A robot's wrist swings between the two cheeks of its forearm; the drive sits in one cheek, and this part is the pivot in the other. Take the cheek's outer face as datum: the cheek is 15 mm thick, bored 54 mm, with four M3 threads on a 61 mm circle. The wrist's side begins 17 mm in from the datum and holds a 40 × 52 × 7 mm ball bearing, flush with that side. The drive already fixes the wrist along the axis. An 8 mm cable bundle comes in from outside, turns through the pivot and twists up to 120° either way. The bearing load is about 200 N at worst. It is a clean laboratory job, 120 a year.

Everything here is round about one axis, so it is turned from 6061 bar and then drilled for four screws. A 200 N load is small for aluminium at this size.

A 68 mm flange, 3 thick, lies on the cheek, and a 53.96 pilot fills the cheek's bore, which sets the axis. Beyond it the journal is 39.96, so the bearing's inner ring can slide on it. The journal's shoulder stops 1 mm short of the wrist. That float matters because the drive fixes the wrist already, and a second fixed bearing would be forced against it when the arm warms.

The bore is 32, four times the bundle's size, so the cables can twist without rubbing hard. It still leaves the journal a 4 mm wall. At the outer end the bore flares to 46 over 9 mm, since the bundle bends in there and a square edge would cut it.

CAD program (build123d, mm):

```python
"""J5 trunnion."""

import math
from dataclasses import dataclass, replace
from build123d import *

X = Vector(1, 0, 0)
Y = Vector(0, 1, 0)
DOWN = (Align.CENTER, Align.CENTER, Align.MAX)
CUT = Mode.SUBTRACT
FOREARM = 275
PITCH = {1.6: 0.35, 2: 0.4, 3: 0.5, 4: 0.7, 5: 0.8, 6: 1, 8: 1.25, 10: 1.5}
TAP_DRILL = {1.6: 1.25, 2: 1.6, 3: 2.5, 4: 3.3, 5: 4.2, 6: 5, 8: 6.8, 10: 8.5}
CLEAR = {1.6: 1.8, 2: 2.4, 3: 3.4, 4: 4.5, 5: 5.5, 6: 6.6, 8: 9}
LEAD_IN = 0.5
PLAY = 0.04
FLOAT = 1
CHEEK_Y = 53
FORK_Y = 38
TRUNNION_PILOT = 54
TRUNNION_D = 68
TRUNNION_T = 3
WRIST = 72
J5_BEARING = (40, 52, 7)


def polar(r, angle, x=0, y=0):
    return x + r * math.cos(math.radians(angle)), y + r * math.sin(math.radians(angle))


def ring_of(pcd, count, start=None):
    """Spots on a bolt circle; unless told, they straddle the axes."""
    start = 180 / count if start is None else start
    return tuple(polar(pcd / 2, start + 360 * k / count) for k in range(count))


def facing(way, x=0, y=0, z=0):
    """The plane through a point that faces that way."""
    return Plane((x, y, z), x_dir=Y if abs(way.X) > 0.9 else X, z_dir=way)


@dataclass(frozen=True)
class Holes:
    """Like holes that start on a plane and go against its normal. A tapped one has its thread's size and depth, and its pitch if that is fine."""
    plane: Plane
    spots: tuple
    d: float
    depth: float
    tapped: bool = False
    through: bool = False
    fine: float = 0
    pointed: bool = False

    @property
    def mouths(self):
        return [self.plane.from_local_coords(spot) for spot in self.spots]

    @property
    def drilled(self):
        return self.depth + (2.5 * PITCH[self.d] if self.tapped and not self.through else 0)

    def seats(self, lift=0):
        """Where the screws' heads bear, over a piece of that thickness."""
        return [self.plane.location * Pos(x, y, lift) for x, y in self.spots]

    def clearing(self, thickness):
        """The clearance holes of the piece that these threads hold."""
        return Holes(self.plane.offset(thickness), self.spots, CLEAR[self.d], thickness, through=True)


def tapped(plane, spots, size, depth, through=False):
    return Holes(plane, spots, size, depth, True, through)


TRUNNION_THREADS = tapped(facing(Y, FOREARM, CHEEK_Y), ring_of(61, 4), 3, 8)


def drill(*tables):
    for holes in tables:
        with Locations(*holes.seats()):
            Cylinder(holes.d / 2, holes.depth, align=DOWN, mode=CUT)
            if holes.drilled > holes.depth:
                Cylinder(TAP_DRILL[holes.d] / 2, holes.drilled, align=DOWN, mode=CUT)
            if holes.pointed:
                with Locations((0, 0, -holes.depth)):
                    Cone(0, holes.d / 2, 0.3 * holes.d, align=DOWN, mode=CUT)


def half_section(profile, plane=Plane.XY):
    """The section of a round body about the plane's normal, from (radius, height) corners."""
    with BuildSketch(Plane(plane.origin, x_dir=plane.x_dir, z_dir=-plane.y_dir)) as section:
        with BuildLine():
            Polyline(*profile, close=True)
        make_face()
    return section.sketch


def lathe(profile, plane=Plane.XY, mode=Mode.ADD):
    revolve(half_section(profile, plane), Axis(plane.origin, plane.z_dir), mode=mode)


def turned(profile, *holes):
    with BuildPart() as part:
        lathe(profile)
        drill(*holes)
    return part.part


TRUNNION_END, TRUNNION_STEP, TRUNNION_R, TRUNNION_BORE = WRIST / 2 - J5_BEARING[2] - CHEEK_Y, WRIST / 2 + FLOAT - CHEEK_Y, (J5_BEARING[0] - PLAY) / 2, 32
TRUNNION = [(TRUNNION_BORE / 2 + 1, TRUNNION_END), (TRUNNION_R - LEAD_IN, TRUNNION_END), (TRUNNION_R, TRUNNION_END + LEAD_IN), (TRUNNION_R, TRUNNION_STEP),
            (J5_BEARING[0] / 2 + 1.5, TRUNNION_STEP), (J5_BEARING[0] / 2 + 1.5, FORK_Y - CHEEK_Y), (TRUNNION_PILOT / 2 - LEAD_IN, FORK_Y - CHEEK_Y), ((TRUNNION_PILOT - PLAY) / 2, FORK_Y - CHEEK_Y + LEAD_IN),
            ((TRUNNION_PILOT - PLAY) / 2, 0), (TRUNNION_D / 2, 0), (TRUNNION_D / 2, TRUNNION_T), (TRUNNION_BORE / 2 + 7, TRUNNION_T), (TRUNNION_BORE / 2, TRUNNION_T - 9), (TRUNNION_BORE / 2, TRUNNION_END + 1)]
TRUNNION_HOLES = replace(TRUNNION_THREADS, plane=Plane.XY).clearing(TRUNNION_T)

result = turned(TRUNNION, TRUNNION_HOLES)
```
